- Seals a plastic flange against the painted wall of a control cabinet, to IP54 from outside.
- Flange: 125.5 mm square with 1.5 mm corner radii, flat on its back. Its top edge has a scallop for a blade, 15 mm wide and 1.2 mm deep.
- Wall: square cut-out of 116 mm, up to 0.5 mm larger, on the same centre.
- Once the unit is snapped in, flange and wall stand 1.9 to 2.0 mm apart.
- Four spring clips hold the unit. Each may carry at most 12 N from the seal for good.
- Water drains run past its outer edge and must stay open.
- Room air from −10 to +55 °C.
- 40,000 a year.

The clips allow 4 × 12 = 48 N, which calls for a very soft seal. I take self-adhesive polyurethane foam that gives 20 kPa at 40 % squeeze.

A thickness of 3 mm is pressed by about a third in the 2 mm gap, enough to follow paint and slightly bent sheet. The outside matches the flange at 125.5 mm, so nothing hangs over the drains. The inside is 117 mm square, 0.5 mm a side back from the nominal cut-out. That leaves a web of 4.25 mm and an area of 125.5² − 117² = 2,060 mm². Even at the full 20 kPa it pushes back with 41 N, about 10 N a clip. At the flange's scallop 4.25 − 1.2 = 3.05 mm of the web stays backed, so the seal has no break there.

It is die-cut in one piece from sheet, with no joint to leak, and its corners are rounded to 1.5 mm for the rule.

The part in OpenSCAD (millimetres):

```openscad
// Gasket. Soft polyurethane foam, 20 kPa at 40 %. Drawn free; the wall clips squeeze it by a third between flange and cabinet wall.

$fn = 96;

FLANGE = 125.5;  // the plastic flange that the gasket sticks to
GASKET = FLANGE;
GASKET_IN = 117;
GASKET_R = 1.5;
GASKET_T = 3;

module rounded_square(size, r) {
    offset(r = r)
        square(size - 2 * r, center = true);
}

linear_extrude(height = GASKET_T)
    difference() {
        rounded_square(GASKET, GASKET_R);
        rounded_square(GASKET_IN, GASKET_R);
    }
```
